We need the rear housing of a three-pole isolator block, 690 V and 115 A, inside a sealed wall box. Datum: block centre on the rail's face; x across, y up, z forward; mm. Poles stand at x 0 and ±26.

- Rail: earthed top-hat, 35 × 1, centred at y 8. Its end terminals leave 108 of width.
- Rail latch: 11 × 5.6, sprung, slides 2 along y at x 0, below the rail.
- Copper blades: underside at z 18, 23.2 wide between y ±22 and ±28.7.
- Cable clamps: 18 × 15, at y ±37; the foot sinks from z 12 to z 2.
- Arc plates: 0.8 thick, three per break, from y ±7 to ±20.5 and z 10 to 29.
- Contact carrier: legs 10 thick slide 13 along x; a bar 13.5 × 3 joins them under the cover.
- Cover: seats at z 41.5, screws at x ±42, y ±13; closes the cable mouths above z 19.3.

Cores of 16 to 35 mm² enter at both ends. No finger may reach live metal. Yearly need: 4,000.

One moulding has to insulate three poles, locate their metal and hang on the rail. Glass-filled PA6 of flame-retardant grade suits parts beside an arc, and 4,000 a year pays for the mould.

Phase walls 2.4 mm thick at the foot run the full height, notched only 3.5 mm deep for the carrier's bar. Cross walls guide the carrier's legs with 0.15 mm a side at the foot, and slots 1.1 mm wide at the bottom take the arc plates. The floor is 2 mm, which lets the clamps sink fully.

The three poles fill the inside, so the screw bosses stand outside the walls. That makes 91 mm over the bosses, within the 108 mm.

Two hooks lap 3 mm behind the rail. The mould's core reaches through the floor to form them, which saves slides.

At each cable mouth a thin guard leaves a slit 6.5 mm high, with the clamp 7.5 mm behind the outer face. The guard is broken out for the core.

The model, in build123d:

```python
"""Switch base."""

from math import radians, tan
from build123d import *

DRAFT = 0.7
CUT = Mode.SUBTRACT
RAIL_W = 35
RAIL_T = 1
RIB = 1.5
BLOCK_W = 81
BLOCK_H = 104
BASE_D = 41.5
WALL = 2.4
FLOOR = 2
BOSS_D, BOSS_PITCH, PILOT, PILOT_Z = 7, (84, 26), 2.8, 28
POLE = 26
RAIL_Y = 8
CLAMP_W = 18
CLAMP_L = 15
CLAMP_Y = 37
MOUTH_W = 14.5
MOUTH_Z = 4.5
MOUTH_TOP = 19.3
FINGER_GAP = 6.5
GUARD_T = 1.2
BLADE_T = 3
BLADE_Z = 18
BLADE_TIP = 7
BLADE_NECK = 4.5
SHOULDER_Y = 22
BRIDGE_W = 6
STROKE = 13
BREAK = 6
ARC_T = 0.8
ARC_L = 13.5
ARC_H = 19
ARC_PITCH = 2.5
ARC_NOTCH = 11
ARC_WALL = 3
CARRIER_W = 10
BAR_W = 13.5
BAR_T = 3
CONTACT_Z = BLADE_Z + BLADE_T / 2
BLADE_X = (BRIDGE_W - STROKE) / 2 + BREAK
CLIP_W = 11
CLIP_T = 5.7
CLIP_POST = 6
CLIP_POST_Y = -8
CLIP_GUIDE_L = 21
CLIP_GUIDE_Y = -27.5
CLIP_SEAT_Y = -30
CLIP_Y, HOOK_Y, HOOK_W, HOOK_GAP, HOOK_LAP, LEDGE = RAIL_Y - RAIL_W / 2, RAIL_Y + RAIL_W / 2, 12, RAIL_T + 0.1, 3, 2


def post(d, z0, z1, at=((0, 0),), taper=0, mode=Mode.ADD):
    """Round bosses or holes from z0 to z1, which narrow on the way by the taper."""
    r, h = d / 2, abs(z1 - z0)
    planes = [Plane((x, y, z0), x_dir=(1, 0, 0), z_dir=(0, 0, z1 - z0)) for x, y in at]
    add([Solid.make_cone(r, r - h * tan(radians(taper)), h, plane) if taper else Solid.make_cylinder(r, h, plane) for plane in planes], mode=mode)


def pad(w, h, z0, z1, at=((0, 0),), taper=DRAFT, mode=Mode.ADD, r=0):
    """Rectangular ribs or pockets, likewise; r rounds their corners."""
    faces = [Face.make_rect(w, h, Plane((x, y, z0), x_dir=(1, 0, 0), z_dir=(0, 0, z1 - z0))) for x, y in at]
    extrude([face.fillet_2d(r, face.vertices()) if r else face for face in faces], abs(z1 - z0), taper=taper, mode=mode)


def poles(y, x=0):
    """The same place at both ends of the three poles."""
    return [(x + k * POLE, end * y) for end in (1, -1) for k in (-1, 0, 1)]


BOSSES = [(i * BOSS_PITCH[0] / 2, j * BOSS_PITCH[1] / 2) for i in (1, -1) for j in (1, -1)]
SEAT_Y, TAIL_END, ARC_TOP = CLAMP_Y - CLAMP_L / 2 - 0.8, CLAMP_Y + CLAMP_L / 2, CONTACT_Z + ARC_H / 2
SHOULDER_X = (POLE - WALL) / 2 - 0.2
ARC_X = BLADE_X - BREAK / 2
NECK_W = SHOULDER_X - BLADE_NECK + 0.7
NECKS = poles(SHOULDER_Y - ARC_WALL / 2, SHOULDER_X - NECK_W / 2)
ARC_PLATES = [at for k in (-1, 0, 1) for at in poles(BLADE_TIP + ARC_L / 2, ARC_X + k * ARC_PITCH)]


def tray(height, depth):
    pad(BLOCK_W, height, 0, depth, r=WALL + 1)
    pad(BLOCK_W - 2 * WALL, height - 2 * WALL, FLOOR, depth, taper=-DRAFT, mode=CUT, r=1)
    post(BOSS_D, 0, depth, BOSSES, DRAFT)


def hook_windows():
    """The room over each rail hook; it widens toward the tip, so that the block can be hung on at a tilt."""
    lap = HOOK_LAP + 0.3
    with BuildPart() as p:
        pad(HOOK_W + 0.4, lap, -2 * HOOK_GAP, FLOOR, [(x, HOOK_Y - lap / 2) for x in (POLE, -POLE)], -DRAFT)
        split(bisect_by=Plane(Pos(0, HOOK_Y, -HOOK_GAP) * Rot(X=10)))
    return p.part


with BuildPart() as p:
    tray(BLOCK_H, BASE_D)
    pad(WALL, BLOCK_H - WALL, FLOOR, BASE_D, [(POLE / 2, 0), (-POLE / 2, 0)])  # phase walls, crossed only by the carrier's bar
    pad(POLE + 2 * WALL, BAR_W + 0.4, BASE_D, BASE_D - BAR_T - 0.5, mode=CUT)
    for y, thick, top in ((CARRIER_W / 2 + 0.15, ARC_WALL, CONTACT_Z - ARC_NOTCH / 2 - 0.5),  # guide of the carrier's legs
                          (SHOULDER_Y - ARC_WALL, ARC_WALL, ARC_TOP),  # back of the arc chamber; gas leaves over it, within its own pole
                          (SEAT_Y - FLOOR, ARC_WALL, BLADE_Z),  # seat of the fixed contact
                          (SEAT_Y, WALL, ARC_TOP), (TAIL_END - 1, ARC_WALL + 0.5, ARC_TOP)):  # guides of the clamp
        pad(BLOCK_W - WALL, thick, FLOOR, top, [(0, end * (y + thick / 2)) for end in (1, -1)])
    pad(ARC_T + 0.3, ARC_L + 0.2, ARC_TOP - ARC_H, ARC_TOP, ARC_PLATES, -0.55, CUT)
    pad(NECK_W + 0.4, 2 * WALL, BLADE_Z, ARC_TOP, NECKS, -DRAFT, CUT)
    pad(CLAMP_W + 0.2, TAIL_END - SEAT_Y + 0.2, FLOOR, ARC_TOP, poles((TAIL_END + SEAT_Y) / 2), -DRAFT, CUT)
    pad(MOUTH_W, CLAMP_L, MOUTH_Z, BASE_D, poles(TAIL_END + 2), -DRAFT, CUT)  # cable mouths
    # Finger guards, which are broken out for cores of 16 mm2 and more
    pad(MOUTH_W - 2.4, GUARD_T, MOUTH_Z, MOUTH_TOP - FINGER_GAP, poles((BLOCK_H - GUARD_T) / 2 - 0.1))
    post(PILOT, BASE_D, PILOT_Z, BOSSES, DRAFT, CUT)
    post(PILOT + 1.1, 0, PILOT_Z, BOSSES, DRAFT, CUT)
    pad(HOOK_W, 2 * HOOK_LAP, 0, -HOOK_GAP - WALL, [(x, HOOK_Y) for x in (POLE, -POLE)])  # hooks and ledges for the EN 60715 rail
    pad(2 * HOOK_W, WALL, 0, -LEDGE, [(x, CLIP_Y - WALL / 2 - 0.15) for x in (POLE, -POLE)], 5)
    add(hook_windows(), mode=CUT)
    pad(RIB, CLIP_GUIDE_L, 0, -4, [(i * (CLIP_W + RIB + 0.3) / 2, CLIP_Y + CLIP_GUIDE_Y) for i in (1, -1)])  # guides, spring seat and post of the rail clip
    pad(4, WALL, 0, -3.9, [(0, CLIP_Y + CLIP_SEAT_Y - WALL / 2)])
    pad(CLIP_POST, CLIP_POST, 0, -CLIP_T - 0.1, [(0, CLIP_Y + CLIP_POST_Y)])
    post(2.3, -CLIP_T - 0.1, 0.5, [(0, CLIP_Y + CLIP_POST_Y)], mode=CUT)

result = p.part
```
